A small slingshot-launched drone needs a cover for its nose motor that also takes the slingshot's pull: 30 N forward, from a ring of cord 2.5 mm thick that must drop off once slack. Measured aft from the cap's front face and up from the underside of the belly's 0.2 mm wear film, the motor is 14 mm across with a 0.8 mm chamfer on its front edge, lies between 1.8 and 12.8 mm, and has a 1.5 mm shaft at height 21; the propeller's hub turns 2 mm ahead of the face. The slingshot's band runs through the circle of the 75 mm propeller, so the blades are held level and the motor stays off until the ring is well behind. Behind the motor stands a plate with two free screw holes at height 12.2, 8.8 mm either side of centre, and at 15 mm begins the fuselage, 26 mm wide, from height 5.2 to 34, with 0.8 mm walls and, in the middle of its roof, a recess 6.8 mm wide and 2.8 mm deep at the front edge, which lets the cooling air out. The aircraft balances 65.5 mm back at height 16.4 and should be pulled at about 5 degrees to its axis; the motor needs cooling air, and 100 caps are made a year.

Two jobs meet here, a light cowl and a hook for 30 N, and printed PA12 does both in one piece.

- The hook's throat is 2.8 mm wide and opens aft, so the ring leaves when the band goes slack. The ring's centre lies 4.4 mm back at height 11.1, so the line to the balance point rises 5.3 mm in 61 mm, or 5 degrees.
- The horn is 4 mm wide. At its worst section, 3.3 mm thick, 30 N at 1.1 mm bends it to about 4.5 MPa.
- The chin is 2.5 mm deep toward the sides and leads the pull to two screw wells, only 1.1 mm above the ring's centre. Under the motor it thins to 0.8 mm, which leaves 0.7 mm round the motor; at the motor's front edge the tapering nose leaves 0.5 mm.
- A lip enters the fuselage with 0.2 mm of play, and two feet set the 0.4 mm seam.
- A 9 by 2 mm slot in the ramp below lets air in and water out.

The model, in build123d:

```python
"""Nose cap. A cowl over the motor, which it doesn't carry. The two lower screws of the firewall, the plate behind the motor, hold it, level with the launch hook.

x runs to the right, y forward and z up, from the brief's zero height. A station is the distance aft of the cap's front face (y = -station).
"""

import functools
import math
from build123d import *

SIDES = (1, -1)
WALL = 0.8  # printed nylon shells
PLAY = 0.2  # on each side, between printed pieces that slide
HALF_WIDTH = 13
NOSE_JOINT = 15
WAIST = 112
TOP, TOP_FALLS_FROM, TOP_RADIUS = 34, 72, 230  # heights
BELLY, BOW_TO, BOW_RADIUS = 0.2, 27, 17  # the belly rises to the nose like a ski
UPSWEEP_FROM, UPSWEEP_RADIUS, UPSWEEP_ANGLE = 100, 30, 22
CORNER = 4
TAIL_EDGE = 1.8
RECESS_WIDTH = 6.8
THRUST_Z = TOP - HALF_WIDTH
CAP_FACE, CAP_ROUND, CAP_ANGLE, CAP_SEAM = 12, 6, 54, 0.4
CAP_PIP, CAP_PIP_X = (2, 0.4), 3.8  # on the front face
CAP_FOOT, CAP_FOOT_X = 2, 7.8  # two feet in the seam stand on the fuselage's rim
LIP_FROM, LIP_TO, LIP_Z = 12.8, 17, 14.5
CHIN_Z, CHIN_TO = 12.5, 8.5  # the underside steps up for the launch hook
CHIN_INLET, CHIN_INLET_Z, SHAFT_HOLE, CAP_SEAT = (9, 2), 9.8, 3.5, 1.2
FIREWALL_SCREWS = 8.8
MOTOR_SEAT = 12.8
HINGE_SWEEP = 10.5
WELL_D = 3.2
SCREW_HOLE = 1.6
HOOK_WIDTH, HOOK_THROAT, HOOK_FROM, HOOK_AT, HOOK_TIP, HOOK_FINGER = 4, 2.8, 0.3, 3.1, 6.5, 1.2  # for a ring of cord or wire up to 2.5 thick


def sin(angle):
    return math.sin(math.radians(angle))


def cos(angle):
    return math.cos(math.radians(angle))


def tan(angle):
    return math.tan(math.radians(angle))


LIP_INSIDE = 2 * WALL + PLAY
FIREWALL_HOLES = [(i * FIREWALL_SCREWS, k * FIREWALL_SCREWS) for i in SIDES for k in SIDES]
HOOK_Z = CHIN_Z - HOOK_THROAT / 2


def block(x, station, z, mode=Mode.ADD):
    with Locations((sum(x) / 2, -sum(station) / 2, sum(z) / 2)):
        Box(*(abs(b - a) for a, b in (x, station, z)), mode=mode)


def round_y(d, x, station, z, mode=Mode.ADD):
    with Locations((x, -sum(station) / 2, z)):
        Cylinder(d / 2, abs(station[1] - station[0]), rotation=(90, 0, 0), mode=mode)


def about(middle, size):
    return (middle - size / 2, middle + size / 2)


def across(station):
    return Plane.XZ.offset(station)


def top_z(station):
    return TOP - TOP_RADIUS + math.sqrt(TOP_RADIUS**2 - max(station - TOP_FALLS_FROM, 0) ** 2)


def belly_z(station):
    bow = BOW_RADIUS - math.sqrt(BOW_RADIUS**2 - max(BOW_TO - station, 0) ** 2)
    aft = max(station - UPSWEEP_FROM, 0)
    curve = min(aft, UPSWEEP_RADIUS * sin(UPSWEEP_ANGLE))
    rise = UPSWEEP_RADIUS - math.sqrt(UPSWEEP_RADIUS**2 - curve**2) + (aft - curve) * tan(UPSWEEP_ANGLE)
    return BELLY + bow + rise


def half_width(station):
    return HALF_WIDTH - max(station - WAIST, 0) * tan(HINGE_SWEEP)


def section(station, half, z0, z1, lower, upper):
    """A rectangle across the fuselage, with one radius below and one above."""
    with BuildSketch(across(station)) as outline:
        with Locations((0, (z0 + z1) / 2)):
            Rectangle(2 * half, z1 - z0)
        fillet(outline.vertices().group_by(Axis.Y)[0], lower)
        fillet(outline.vertices().group_by(Axis.Y)[-1], upper)
    return outline.sketch


def hull_section(station, inset):
    def square_to(line):
        return inset * math.hypot(1, (line(station + 0.01) - line(station - 0.01)) / 0.02)

    aft = min(max((station - TOP_FALLS_FROM) / (WAIST - TOP_FALLS_FROM), 0), 1)
    upper = CORNER + (TAIL_EDGE - CORNER) * aft
    return section(station, half_width(station) - inset, belly_z(station) + square_to(belly_z), top_z(station) - square_to(top_z), CORNER - inset, upper - inset)


@functools.cache
def cap_body(inset=0):
    """The nose cap's body: straight, then rounded into a chamfer that ends in the front face. Below, a ramp leads up to the flat chin."""
    run = HALF_WIDTH - CAP_FACE / 2 - CAP_ROUND * (1 - cos(CAP_ANGLE))
    shoulder = run / tan(CAP_ANGLE) + CAP_ROUND * sin(CAP_ANGLE)
    chin = CHIN_Z + inset

    def ring(station, narrower, radius):
        return section(station, HALF_WIDTH - narrower, max(THRUST_Z - HALF_WIDTH + narrower, chin), TOP - narrower, radius, radius)

    arc = [(shoulder - (CAP_ROUND - inset) * sin(a), CAP_ROUND - (CAP_ROUND - inset) * cos(a), CORNER - inset + 2 * (1 - cos(a))) for a in (CAP_ANGLE * k / 4 for k in range(5))]
    face = (inset, HALF_WIDTH - CAP_FACE / 2 + inset * (1 - sin(CAP_ANGLE)) / cos(CAP_ANGLE), CORNER + 1 - inset)
    share = (chin - THRUST_Z + HALF_WIDTH - arc[-1][1]) / (face[1] - arc[-1][1])  # where the chamfer meets the chin
    with BuildPart() as body:
        loft([hull_section(NOSE_JOINT, inset), ring(CHIN_TO + inset / 2, inset, CORNER - inset), ring(*arc[0])], ruled=True)
        loft([ring(*sizes) for sizes in arc])
        loft([ring(*(a + (b - a) * t for a, b in zip(arc[-1], face))) for t in (0, share, 1)], ruled=True)
    return body.part


def launch_hook():
    """A horn under the chin, which opens aft so that the slingshot's ring drops off.

    It stands as far forward and as high as the motor allows: the band's line through the centre of mass is the wing's flying angle, 5 degrees.
    """
    radius, tip = HOOK_THROAT / 2, HOOK_FINGER / 2
    throat, finger, root = HOOK_AT + radius, CHIN_Z - HOOK_THROAT, THRUST_Z - CAP_FACE / 2
    sole = finger - HOOK_FINGER
    with BuildPart() as horn:
        with BuildSketch(Plane.YZ) as outline:
            with BuildLine():
                Polyline((-throat, CHIN_Z), (-throat, root), (-HOOK_FROM, root), (-HOOK_FROM, sole), (tip - HOOK_TIP, sole))
                ThreePointArc((tip - HOOK_TIP, sole), (-HOOK_TIP, sole + tip), (tip - HOOK_TIP, finger))
                Line((tip - HOOK_TIP, finger), (-throat, finger))
                ThreePointArc((-throat, finger), (-HOOK_AT, HOOK_Z), (-throat, CHIN_Z))
            make_face()
            fillet(outline.vertices().sort_by_distance((-HOOK_FROM, sole, 0))[0], 3)
        extrude(amount=HOOK_WIDTH / 2, both=True)
    return horn.part


wells, seat = [(x, THRUST_Z + z) for x, z in FIREWALL_HOLES if z < 0], MOTOR_SEAT - CAP_SEAT
with BuildPart() as fittings:  # walls of the screws' wells, and a thick chin that leads the hook's pull to them
    for x, z in wells:
        round_y(WELL_D + 2 * WALL, x, (0, MOTOR_SEAT), z)
        block((x, math.copysign(HALF_WIDTH, x)), (0, MOTOR_SEAT), about(z, WELL_D + 2 * WALL))
    block(about(0, 2 * FIREWALL_SCREWS), (0, HOOK_TIP), (CHIN_Z, THRUST_Z - CAP_FACE / 2))
    round_y(2 * (THRUST_Z - CHIN_Z - WALL), 0, (WALL + 0.4, MOTOR_SEAT), THRUST_Z, Mode.SUBTRACT)
    add(cap_body(WALL / 2), mode=Mode.INTERSECT)
with BuildPart() as lip:
    extrude(hull_section(LIP_FROM, CAP_SEAM), NOSE_JOINT - LIP_FROM - 0.1)
    extrude(hull_section(NOSE_JOINT - 0.1, WALL + PLAY), LIP_TO - NOSE_JOINT + 0.1)
    chamfer(lip.edges().group_by(Axis.Y)[0], 0.3)
    for side in SIDES:  # feet on the rim
        block(about(side * CAP_FOOT_X, CAP_FOOT), (LIP_FROM, NOSE_JOINT), (TOP - WALL, TOP))
    extrude(hull_section(LIP_FROM, LIP_INSIDE), LIP_TO - LIP_FROM, mode=Mode.SUBTRACT)
    block(about(0, RECESS_WIDTH + 2 * (WALL + PLAY)), (LIP_FROM, LIP_TO), (THRUST_Z, TOP), Mode.SUBTRACT)
    block(about(0, 30), (LIP_FROM, LIP_TO), (0, LIP_Z), Mode.SUBTRACT)
with BuildPart() as cap:
    add([cap_body(), launch_hook()])
    add(cap_body(WALL), mode=Mode.SUBTRACT)
    block(about(0, 30), (NOSE_JOINT - CAP_SEAM, NOSE_JOINT), (0, TOP + 1), Mode.SUBTRACT)
    add([lip.part, fittings.part])
    for x, z in wells:
        round_y(WELL_D, x, (0, seat), z, Mode.SUBTRACT)
        round_y(SCREW_HOLE, x, (seat, MOTOR_SEAT), z, Mode.SUBTRACT)
    round_y(CAP_PIP[0], CAP_PIP_X, (-CAP_PIP[1], 0), THRUST_Z)
    round_y(SHAFT_HOLE, 0, (0, 1), THRUST_Z, Mode.SUBTRACT)
    with BuildSketch(across(CHIN_TO)):  # cooling air inlet in the ramp, which also drains the cap
        with Locations((0, CHIN_INLET_Z)):
            SlotOverall(*CHIN_INLET)
    extrude(amount=NOSE_JOINT - CHIN_TO, mode=Mode.SUBTRACT)

result = cap.part
```
